Behind the dark front window of a cleaning robot, a curved board carries infrared emitters and receivers. Light must not reach a receiver directly from an emitter, or by reflection inside the window.

Radii are from the robot's axis, angles from straight ahead, heights from the board's upper face.
- Board: radius 133 to 150, 1.6 thick, with 3.2 mm screw holes at radius 143, ±12.5 degrees, and 149, ±64.5 degrees. The ring ends at ±62 degrees; the outer two holes are in ears 8.4 wide beyond its ends. The screw heads are 5.5 across.
- Obstacle pairs at 0, ±19, ±37 and ±56 degrees; emitter and receiver sit 1.6 degrees each side.
- Homing receivers at ±6.8 and ±46.5 degrees; each of the front two may see only its own side.
- Keep 8 mm of height free over the sensors, and do not touch the board's tracks.
- The window lies at radius 160.5 and comes back to 156.5 in a knock.
- One per robot, 60,000 a year.

Stray light is the whole problem, so the material comes first: ABS filled with carbon black, which stops infrared where many black plastics pass it.

Each pair gets a roofed tunnel with a wall down the middle, so emitter and receiver look out through separate channels 5.6 mm wide, and 5.1 mm in front of the board, where that wall is thicker. The tunnels run to a radius of 155.5 mm. That leaves 1 mm to the window in a knock. In normal running the gap is 5 mm, so how much light still crosses behind the window is to be tested. In front of the board the middle wall also drops past the board's edge, level with its lower face, which closes the direct way underneath. Light that bounces off the parts below can still pass under it, so the test must cover that too.

The two front homing receivers each have a side wall and a partial front wall as a blinker.

The walls are mostly 1.3 mm thick and stop 0.2 mm above the board, clear of its tracks. The roof leaves 8.3 mm over the sensors. A curved band joins all tunnels into one part. Four cups stand on the board round the screw holes, so the board's own screws hold the shroud too.

CAD program (FreeCAD, mm):

```python
"""Sensor shroud. Opaque: a tunnel for each obstacle pair, split between emitter and receiver, which ends 1 mm short of the window when the bumper is right in.

z runs up the robot's axis from the ground, and the board's upper face lies at z = 43.6. Straight ahead is -y.
"""

import math
import FreeCAD as App
import Part
from FreeCAD import Vector

DRAFT = 0.6
SIDES = (1, -1)  # left, right
BOARD_T = 1.6
EYE_R = (133, 150)
EYE_Z = 42
EYE_MIDDLE = (143, 12.5)
EYE_EAR = (149, 64.5)
EYE_PAIRS = (-56, -37, -19, 0, 19, 37, 56)
EYE_RECEIVERS = (-46.5, -6.8, 6.8, 46.5)
SHROUD_R, SHROUD_TOP, SHROUD_T, TUNNEL_X = (141, 155.5), 53.2, 1.3, 6.3


def peg(x, y, z0, z1, d):
    """Round, d across at z0, and narrowing toward z1 by the draft."""
    h = abs(z1 - z0)
    return Part.makeCone(d / 2, d / 2 - h * math.tan(math.radians(DRAFT)), h, Vector(x, y, z0), Vector(0, 0, math.copysign(1, z1 - z0)))


def drafted(outline, z0, z1):
    """outline(inset) gives the section's corners; it is at size at z0 and narrows toward z1."""
    wires = []
    for z, inset in ((z0, 0), (z1, abs(z1 - z0) * math.tan(math.radians(DRAFT)))):
        points = [Vector(x, y, z) for x, y in outline(inset)]
        wires.append(Part.makePolygon(points + points[:1]))
    return Part.makeLoft(wires, True, True)


def slab(x0, x1, y0, y1, z0, z1):
    """A drafted block."""
    def outline(g):
        return [(x0 + g, y0 + g), (x1 - g, y0 + g), (x1 - g, y1 - g), (x0 + g, y1 - g)]
    return drafted(outline, z0, z1)


def ahead(r, angle):
    """The point at an angle from straight ahead."""
    return r * math.sin(math.radians(angle)), -r * math.cos(math.radians(angle))


def turn(body, angle):
    return body.rotated(Vector(0, 0, 0), Vector(0, 0, 1), angle)


def both(*bodies):
    """The bodies and their mirror images on the right side."""
    return [*bodies, *(b.mirror(Vector(0, 0, 0), Vector(1, 0, 0)) for b in bodies)]


EYE_SCREWS = [ahead(r, s * a) for r, a in (EYE_MIDDLE, EYE_EAR) for s in SIDES]


def shroud_cups():
    return [peg(x, y, SHROUD_TOP, EYE_Z + BOARD_T + SHROUD_T, 6.4) for x, y in EYE_SCREWS]


(back, mouth), top, seat = SHROUD_R, SHROUD_TOP, EYE_Z + BOARD_T
floor = seat + 0.2  # clear of the tracks
roof, side, rim = top - SHROUD_T, TUNNEL_X + SHROUD_T, EYE_R[1]
tunnels = [
    Part.makeBox(2 * side, mouth - back, SHROUD_T, Vector(-side, -mouth, roof)),
    slab(-0.7, 0.7, -mouth + 1, -back, top, floor),
    slab(-1.2, 1.2, -mouth, -rim - 0.3, top, EYE_Z),
    *both(slab(TUNNEL_X, side, -mouth, -back - 3.5, top, floor)),
]


def blinker_outline(g):
    """An L: a wall along the line of sight, and a front that reaches from it to the receiver's middle."""
    x0, x1, x2 = -3.4 - SHROUD_T + g, -3.4 - g, -g
    y0, y1, y2 = -mouth + g, SHROUD_T - mouth - g, -back - 3 - g
    return [(x0, y0), (x2, y0), (x2, y1), (x1, y1), (x1, y2), (x0, y2)]


blinker = drafted(blinker_outline, top, floor)  # each of the front two homing receivers sees only its own side

band = Part.makeCylinder(rim, SHROUD_T, Vector(0, 0, roof), Vector(0, 0, 1), 2 * EYE_EAR[1])
band = turn(band, -90 - EYE_EAR[1]).cut(Part.makeCylinder(back + 3, SHROUD_T, Vector(0, 0, roof)))

walls = [turn(wall, a) for a in EYE_PAIRS for wall in tunnels]
walls += [turn(wall, s * EYE_RECEIVERS[2]) for wall, s in zip(both(blinker), SIDES)]
walls += [peg(x, y, top, seat, 6.4 + 2 * SHROUD_T) for x, y in EYE_SCREWS]
shroud = band.multiFuse(walls).removeSplitter()

holes = [Part.makeCylinder(3.2 / 2, top - seat, Vector(x, y, seat)) for x, y in EYE_SCREWS]
shroud = shroud.cut(shroud_cups() + holes).removeSplitter()

result = shroud
Part.show(result)
```
